Please design the wrap-over shell, two sides and a roof, of a control box that rides on a robot's carriage. Separate flat front and back walls, 1.5 mm thick, will be joined in at its ends; over both walls the box is 340 mm long.

Datum: the floor plate's top, its left edge, and the front wall's outer face. The plate is 401 mm wide and 15 mm thick. Fixing blocks with M4 threads 10 mm above the plate stand at both sides 78 mm from the front, and at the left also at 260 mm. Their outer faces are 404 mm apart, the left one 0.5 mm outside the plate's edge.

A panel inside is 320 mm tall. Servo drives stand 182 to 322 mm from the front and 135 to 295 mm high, with their heat sinks toward the right wall. Two fans blow in at the front. A cable chain enters at the right, 192 to 264 mm from the front and up to 21 mm above the plate.

One person lifts the box off for service. 400 a year.

One strip of 1.5 mm DC01, laser cut flat and rolled at both shoulders to a 30 mm outer radius, makes sides and roof without a seam. The curves stiffen it, and the end walls are welded in before powder coating.

It is 407 mm wide outside, so its inner faces meet the fixing blocks. Inside it is 343.5 mm high, which leaves 23.5 mm above the panel. The sides run 17 mm below the plate's top and so hide its edge.

Three 4.5 mm holes match the blocks. Where a fourth would be, the right side has a notch 110 mm wide, up to 37 mm above the plate, for the cable chain.

The warm air leaves beside the drives' heat sinks through 24 slots of 32 × 5.5 mm, in three columns of eight. That is 41 cm² of opening, too narrow for a finger. Some air also leaves by the chain's notch.

CAD program (CadQuery, mm):

```python
"""Hood. z = 0 is the plate's top; the plate's left edge is at x = -18, the front wall's outer face at y = -45."""

import cadquery as cq


def grid(first, second):
    return [(u, v) for u in first for v in second]


def row(start, pitch, count):
    return [start + pitch * k for k in range(count)]


CLEAR = {3: 3.4, 4: 4.5, 5: 5.5, 6: 6.6, 8: 9, 10: 11, 12: 13.5}
HOOD_T, HOOD_X, HOOD_Y, HOOD_Z, HOOD_R = 1.5, (-20, 387), (-45, 295), (-17, 345), 30
HOOD_NOTCH = (135, 245, 37)
VENT_COLUMNS, VENT_W, VENT_ROWS, VENT_H = row(156, 51.5, 3), 32, row(174, 10, 8), 5.5
HOOD_BLOCK = (16, 40, 20)
HOOD_BLOCKS = [(HOOD_X[1] - HOOD_T - 8, 33, 0), (HOOD_X[0] + HOOD_T + 8, 33, 180), (HOOD_X[0] + HOOD_T + 8, 215, 180)]


def block(xs, ys, zs):
    return (
        cq.Workplane("XY")
        .box(xs[1] - xs[0], ys[1] - ys[0], zs[1] - zs[0], centered=False)
        .translate((xs[0], ys[0], zs[0]))
    )


(left, right), (low, high) = HOOD_X, HOOD_Z
hood = (
    block(HOOD_X, HOOD_Y, HOOD_Z)
    .edges("|Y and >Z")
    .fillet(HOOD_R)
    .faces("<Z or <Y or >Y")
    .shell(-HOOD_T)
)
hood = hood.cut(block((right - HOOD_T, right), HOOD_NOTCH[:2], (low, HOOD_NOTCH[2])))

vents = (
    cq.Workplane("YZ", origin=(right - HOOD_T, 0, 0))
    .pushPoints(grid(VENT_COLUMNS, VENT_ROWS))
    .slot2D(VENT_W, VENT_H)
    .extrude(HOOD_T)
)
hood = hood.cut(vents)

for x, y, turn in HOOD_BLOCKS:
    hole = (
        cq.Workplane("YZ", origin=(x, y, HOOD_BLOCK[2] / 2))
        .circle(CLEAR[4] / 2)
        .extrude(-HOOD_BLOCK[0] if turn else HOOD_BLOCK[0])
    )
    hood = hood.cut(hole)

result = hood
```
